- Seals a bolted plate to the end wall of an oil mist collector. One end has the inlet duct's flange, the other a blank cover, and customers may swap them. 160 a year, two per collector.
- Datum: the centre of the wall's opening, which is 610 wide x 356 high.
- Flange and cover are 712 x 472 mm, of 3 mm sheet. The flange has the same opening as the wall.
- Sixteen M8 bolts pass through into weld nuts on the wall's inner face, of which the upper ten lie inside the sump, under suction: at x = ±67 and ±201 with y = ±207, and at x = ±328 with y = ±69 and ±207.
- The wall is 5 mm plate in a welded frame, so it is not quite flat.
- Suction inside reaches 5 kPa. Cutting oil and coolant wet the inner edge, at 10 to 40 °C.

Both ends take the same bolts, so one gasket serves flange and cover. It is nitrile rubber, which stands up to cutting oil, in a soft grade of 40 Shore A that follows a wall that isn't quite flat. The sheet is 2.5 mm thick, with 0.5 mm allowed for squeeze.

It is a single frame, 712 x 472 mm. Strips would need joints at the corners, and each joint could leak. The window matches the 610 x 356 opening, so no rubber stands in the air stream.

The sixteen holes are 9.5 mm, which gives an M8 bolt 0.75 mm all round while the plate is offered up. At least 18 mm of rubber remain between a hole and the window, to keep air that comes in under a bolt's head from crossing into the window. The gasket can't seal the threads, and ten of them open into the sump, so the bolts need a sealing patch.

Laser cutting suits 160 a year, as it needs no cutting die.

The model, in CadQuery:

```python
"""Inlet gasket."""

import cadquery as cq

LIGHT = 2
GASKET_T = 2.5
CORNER_R = 4
STUD_CLEAR = 9.5
INLET_W = 610
INLET_H = 356
INLET_FLANGE = (712, 472)
INLET_BOLTS = [(u, s * 207) for s in (-1, 1) for u in (-201, -67, 67, 201)] + [(s * 328, v) for s in (-1, 1) for v in (-207, -69, 69, 207)]

t = GASKET_T

window = (
    cq.Workplane("XY")
    .rect(INLET_W, INLET_H)
    .extrude(t)
    .edges("|Z")
    .fillet(LIGHT)
)

frame = (
    cq.Workplane("XY")
    .rect(*INLET_FLANGE)
    .extrude(t)
    .edges("|Z")
    .fillet(CORNER_R)
    .cut(window)
    .pushPoints(INLET_BOLTS)
    .circle(STUD_CLEAR / 2)
    .cutThruAll()
)

result = frame
```
